- Closes one side of a knee drive and carries one of its two joint bearings and one end of each idler pin. It serves as inner plate on one leg, outer plate on the other.
- Datum: knee axis, x forward, y up, depth outward from the frame's face.
- Bearing 52 × 7 mm at (0, 0), then a 0.5 mm shim and a 1 mm cap spigot. Cap: four M3 on a 60 mm circle, at 45°.
- Idler pins, 9 mm, slip fit: (49, 174), (46, 42).
- Frame: M3 at (103.7, 36), (103.7, 90), (103.7, 143), (103.7, 197), (23.5, 197), (22, 52), (49.5, 8); 4 mm dowels at (40, 198), (92, 33), (23.5, 63).
- Leg mounts: M5 at x 23.5, y 74, 88, 154, 168. Cable guide: M3 at x 52, y 96, 140.
- Stop pin, 5 mm: (30.5, 0). Spanners must reach (72, 118); a blanking plug for a 25 mm hole shuts the opening.
- Peak loads: upper pin 2 kN, bearing 1 kN.
- 120 a year.

Most of this plate only ties the frame together, so it is 3 mm thick. It thickens only at the joint, where a 69 mm boss brings the depth to 8.5 mm: 7 for the bearing, 0.5 for the shim and 1 for the cap's spigot. The boss also gives the cap screws their thread and the stop pin its grip.

The upper idler pin bears on about 2.2 mm of its hole, between the lead-in and the pin's own chamfer. 2,000 / (9 × 2.2) = 101 MPa, which 7075-T6 carries easily.

It is milled from plate. The bearing seat and pin holes are cut in one set-up, because the idlers must run parallel to the joint. Then it is tumbled and anodised.

A 25 mm hole at (72, 118) lets spanners reach the rope tensioners with the drive shut. Both the leg-mount and cable-guide holes are always present, so one plate serves either leg.

The part in CadQuery (millimetres):

```python
"""Knee plate A. z runs outward from the middle of the drive, so the frame's face lies at z = 14."""

import math
import cadquery as cq

CLEAR = {3: 3.4, 5: 5.5}
LEAD_IN = 0.5
PIN_PLAY = 0.03
INSIDE_R = 4.5
RAIL_BED = 24.5
FRONT_WALL = 6.5
FRAME_HALF = 14
PLATE_T = 3
HATCH_D = 25
PLATE_FACE = FRAME_HALF + PLATE_T
BOSS_FACE = 22.5
BOSS_D = 69
JOINT_SEAT = 52
ROPE_INSETS = (9, 12)
IDLER_R = 18
IDLER_PIN_END = 9

SCREW = 76
TOP = 202
TAIL = 19
BACK = 18
FRONT = SCREW + RAIL_BED + FRONT_WALL
IDLERS = (174, 42)
HATCH = (72, 118)
SCREWS = [*[(103.7, y) for y in (36, 90, 143, 197)], (23.5, 197), (22, 52), (49.5, 8)]
DOWELS = [(40, 198), (92, 33), (23.5, 63)]  # the last ties the back wall's free end to both plates
TAPS = [(52, 96), (52, 140)]
HOOD_R = 43
HOOD_END = -32
STOP_PIN = (5, 12)
STOP_PIN_R = 30.5
SLEEVE_MOUNTS = (81, 161)
MOUNT_PITCH = 14
MOUNT_REACH = 23.5


def sin(a):
    return math.sin(math.radians(a))


def cos(a):
    return math.cos(math.radians(a))


def polar(r, a):
    """The point at radius r and angle a."""
    return r * cos(a), r * sin(a)


def ring_of(r, count, first=45):
    return [polar(r, first + 360 * k / count) for k in range(count)]


def arc(r, a0, a1):
    """Corners that round into an arc about the origin."""
    count = math.ceil(abs(a1 - a0) / 100)
    step = (a1 - a0) / count
    return [(*polar(r / cos(step / 2), a0 + step * (k + 0.5)), r) for k in range(count)]


def nose(r, before, after):
    """An arc about the origin, anticlockwise, tangent to the lines from two points."""
    a0, a1 = (math.degrees(math.atan2(p[1], p[0]) + way * math.acos(r / math.hypot(*p[:2]))) for p, way in ((before, 1), (after, -1)))
    return [before, *arc(r, a0, a0 + (a1 - a0) % 360), after]


def outline(workplane, corners):
    """A closed wire from corners (x, y) or (x, y, radius); the first corner is sharp."""
    points = [cq.Vector(c[0], c[1], 0) for c in corners]
    at = points[0]
    wire = workplane.moveTo(at.x, at.y)
    for k in range(1, len(corners)):
        p = points[k]
        r = corners[k][2] if len(corners[k]) > 2 else 0
        back = (points[k - 1] - p).normalized()
        on = (points[(k + 1) % len(points)] - p).normalized()
        half = back.getAngle(on) / 2
        start = p + back * (r / math.tan(half)) if r else p
        if (start - at).Length > 1e-5:
            wire = wire.lineTo(start.x, start.y)
            at = start
        if r:
            middle = p + (back + on).normalized() * (r / math.sin(half) - r)
            at = p + on * (r / math.tan(half))
            wire = wire.threePointArc((middle.x, middle.y), (at.x, at.y))
    return wire.close()


PLATE_R = BOSS_D / 2 + 0.5
KNEE_CHIN = [(*polar(HOOD_R + 4, HOOD_END), 2), (53, -8, 30), (60, TAIL, 8), (87, TAIL, 3), (89, 27, INSIDE_R), (FRONT, 29, 5)]
MOUNT_HOLES = [(MOUNT_REACH, y + s * MOUNT_PITCH / 2) for y in SLEEVE_MOUNTS for s in (-1, 1)]
CAP_SCREWS = ring_of(JOINT_SEAT / 2 + 4, 4)
IDLER_CENTRES = [(SCREW - inset - IDLER_R, y) for inset, y in zip(ROPE_INSETS, IDLERS)]
IDLER_PIN_SEAT = IDLER_PIN_END + PIN_PLAY  # the pins' ends slip into plate A

neck = (BACK, 62, 20)
lower = [*nose(PLATE_R, neck, KNEE_CHIN[0]), *KNEE_CHIN[1:]]

plate = outline(
    cq.Workplane("XY", origin=(0, 0, FRAME_HALF)),
    [(FRONT, TOP), (BACK, TOP, 4), *lower],
).extrude(PLATE_T)
boss = cq.Workplane("XY", origin=(0, 0, PLATE_FACE)).circle(BOSS_D / 2).extrude(BOSS_FACE - PLATE_FACE)

plate = (
    plate.union(boss)
    .faces(">Z").workplane(origin=(0, 0, BOSS_FACE))
    .pushPoints([(0, 0)]).cskHole(JOINT_SEAT, JOINT_SEAT + 2 * LEAD_IN, 90)  # J7
    .pushPoints(CAP_SCREWS + TAPS).hole(3)
    .pushPoints(SCREWS).hole(CLEAR[3])
    .pushPoints([(STOP_PIN_R, 0)]).hole(STOP_PIN[0])
    .pushPoints([HATCH]).hole(HATCH_D)  # spanners reach the rope's nut and stud here, with the drive shut
    .pushPoints(MOUNT_HOLES).hole(CLEAR[5])
)

# seats with their lead-ins in the frame's face, where the workplane's y points down
plate = (
    plate.faces("<Z").workplane(origin=(0, 0, FRAME_HALF))
    .pushPoints([(x, -y) for x, y in DOWELS]).cskHole(4, 4 + 2 * LEAD_IN, 90)
    .pushPoints([(x, -y) for x, y in IDLER_CENTRES]).cskHole(IDLER_PIN_SEAT, IDLER_PIN_SEAT + 2 * LEAD_IN, 90)
)

result = plate
```
